Two ball bearings, 25 × 52 × 15 mm, carry each wheel axle of an outdoor rover, and this spacer keeps their inner rings 33 mm apart, the same distance as the outer rings. It slides over a 25 mm ground shaft, turns with it inside a fixed tube of 46 mm bore, and may touch only the inner rings, whose faces reach to about 33 mm diameter. When the rover scrubs round on the spot, up to 465 N passes along the axle; 40 are needed a year, and they run behind a seal.

The length matters most: 33 mm, equal to the outer rings' spacing, so that the bearings are not forced against each other. Turning gives two parallel faces.

The outside is 30 mm, inside the 33 mm of the rings' faces, so the sleeve cannot rub on the bearings' seals. The bore is 25.1 mm, which slides over the ground shaft without scraping it.

Inside its 0.3 mm chamfers the end face still has about 160 mm². The 465 N then gives only 3 MPa, so 6061-T6 tube is ample, and it is quick to turn. The chamfers also keep burrs off the bearing faces.

The part in CadQuery (millimetres):

```python
"""Inner sleeve."""

import cadquery as cq

AXLE_BEARING = (25, 52, 15)
INNER_BEARING_Z, OUTER_BEARING_Z = -11, 37
SLEEVE_Z = INNER_BEARING_Z + AXLE_BEARING[2]
INNER_SLEEVE = (25.1, 30)

bore, outside = INNER_SLEEVE

result = (
    cq.Workplane("XY", origin=(0, 0, SLEEVE_Z))
    .circle(outside / 2)
    .circle(bore / 2)
    .extrude(OUTER_BEARING_Z - SLEEVE_Z)
    .faces("<Z or >Z")
    .edges()
    .chamfer(0.3)
)
```
